A small uncrewed boat carries its 15 kg battery and up to 50 kg of payload, in a stiff case, on one tray that must also hold them upside down. The datum is the centre of its underside, x aft, y to starboard. Two stringers stand 321 mm apart, with M5 holes at x −385, 0 and 385, 35 mm up. Bulkheads limit x to −442 and +402; frames at x −165 and 125 lie 3 and 4.6 mm below.

The battery, 240 × 170 mm, centres on (−254, −59), with 25 mm straps 70 mm either side. The payload bay, 488 × 244 mm, centres on (131, −22); its straps, at x 9 and 253, pass down at y −146 and 124. Cross stops at x −385, −123 and 385 have M5 screws at y ±70. A sliding stop for cases from 170 mm wide has two M6 square-neck bolts at x −49 and 311, moving from y 36 to 110. Bilge damp; 12 a year.

One folded channel carries everything to the stringers, so no separate brackets are needed. It is 2 mm 5052-H32 aluminium, which bends well and stands damp salt air bare. It is laser cut with all its holes, then bent twice at 3 mm inside radius.

The channel is 790 mm long and 318 mm wide. That leaves 1.5 mm at each stringer for shims, which take up the error of a bonded hull. Sides 50 mm high hold the six bolts.

The floor is worst loaded by a narrow case, whose inner edge stands near the middle: 153 N × 131 mm / 245 mm³ = 82 MPa, under half the yield. With its edges free to turn, the floor would sag by up to 9 mm there, more than the 3 to 4.6 mm above the frames. The folded, bolted sides reduce that; a load test must show by how much.

Straps pass through 31 × 4 mm slots and loop under the floor, so they hold either way up. The sliding stop's slots are 6.5 mm wide and keep its square bolt necks from turning. Three large openings save weight.

CAD program (CadQuery, mm):

```python
"""Battery tray."""

import cadquery as cq

STRINGER_Y = 160.5
SHIM = (20, 5.3, 0, 1.5)  # fills the room left between a tray and each stringer
TRAY_L = 790
TRAY_W = 2 * (STRINGER_Y - SHIM[3])
TRAY_H = 50
TRAY_T = 2
TRAY_BOLTS = (-385, 0, 385)
TRAY_BOLT_Z = 35
BATTERY = (240, 170, 265)
STRAP_X = 70
STRAP_W = 25
STRAP_SLOT = 4
BATTERY_Y = -59  # the battery lies to port, where its weight helps to roll the capsized boat upright
BAY_STOP, BAY_STOP_SCREW_Y, BAY_W = (20, 2, 300), 70, 244  # square tube: side, wall, length. The payload bay takes two more modules
BAY_STOP_X = ((BAY_STOP[0] - TRAY_L) / 2, (3 * BAY_STOP[0] - TRAY_L) / 2 + BATTERY[0] + 2, (TRAY_L - BAY_STOP[0]) / 2)
BAY_L = BAY_STOP_X[2] - BAY_STOP_X[1] - BAY_STOP[0]
BAY_PORT = BATTERY_Y - BATTERY[1] / 2
SIDE_BOLT_X = 180
SIDE_SLOT_W = 6.5
SIDES = (-1, 1)
BATTERY_BAY, PAYLOAD_BAY = (sum(BAY_STOP_X[:2]) / 2, BATTERY_Y), (sum(BAY_STOP_X[1:]) / 2, BAY_PORT + BAY_W / 2)
PAYLOAD_STRAP_W = BAY_W + BAY_STOP[0] + 2  # the straps pass outside the side stop
PAYLOAD_STRAP_AT = (PAYLOAD_BAY[0], BAY_PORT + PAYLOAD_STRAP_W / 2)
SIDE_STOP_Y, SIDE_STOP_TRAVEL = BAY_PORT + BATTERY[1] + BAY_STOP[0] / 2, BAY_W - BATTERY[1]


def channel(length, height, thick, bolts, bolt_z):
    """A tray that fits between the stringers, bent at a radius of one and a half thicknesses."""
    inside = (
        cq.Workplane("XY", origin=(0, 0, thick))
        .box(length, TRAY_W - 2 * thick, height - thick, centered=(True, True, False))
        .faces("<Z").edges("|X").fillet(1.5 * thick)
    )
    holes = (
        cq.Workplane("XZ")
        .pushPoints([(x, bolt_z) for x in bolts])
        .circle(2.75)
        .extrude(TRAY_W / 2 + 1, both=True)
    )
    return (
        cq.Workplane("XY")
        .box(length, TRAY_W, height, centered=(True, True, False))
        .faces("<Z").edges("|X").fillet(2.5 * thick)
        .cut(inside)
        .cut(holes)
    )


def rounded(width, height, radius):
    return cq.Sketch().rect(width, height).vertices().fillet(radius)


tray = channel(TRAY_L, TRAY_H, TRAY_T, TRAY_BOLTS, TRAY_BOLT_Z)

for bay, span, width, opening in ((BATTERY_BAY, 2 * STRAP_X, BATTERY[1], (80, 110)), (PAYLOAD_STRAP_AT, BAY_L / 2, PAYLOAD_STRAP_W, (120, 200))):
    tray = tray.cut(
        cq.Workplane("XY", origin=(*bay, 0))
        .placeSketch(rounded(*opening, 20))
        .extrude(TRAY_T)
    ).cut(
        cq.Workplane("XY", origin=(*bay, 0))
        .rarray(span, width + STRAP_SLOT, 2, 2)
        .slot2D(STRAP_W + 6, STRAP_SLOT)
        .extrude(TRAY_T)
    )

tray = tray.cut(
    cq.Workplane("XY", origin=(BATTERY_BAY[0], 90, 0))
    .placeSketch(rounded(180, 70, 20))
    .extrude(TRAY_T)
)
for side in SIDES:
    tray = tray.cut(
        cq.Workplane("XY", origin=(PAYLOAD_BAY[0] + side * SIDE_BOLT_X, SIDE_STOP_Y + SIDE_STOP_TRAVEL / 2, 0))
        .placeSketch(rounded(SIDE_SLOT_W, SIDE_STOP_TRAVEL + SIDE_SLOT_W, 0.5))
        .extrude(TRAY_T)
    )
tray = tray.cut(
    cq.Workplane("XY")
    .pushPoints([(x, side * BAY_STOP_SCREW_Y) for x in BAY_STOP_X for side in SIDES])
    .circle(2.75)
    .extrude(TRAY_T)
)

result = tray
```
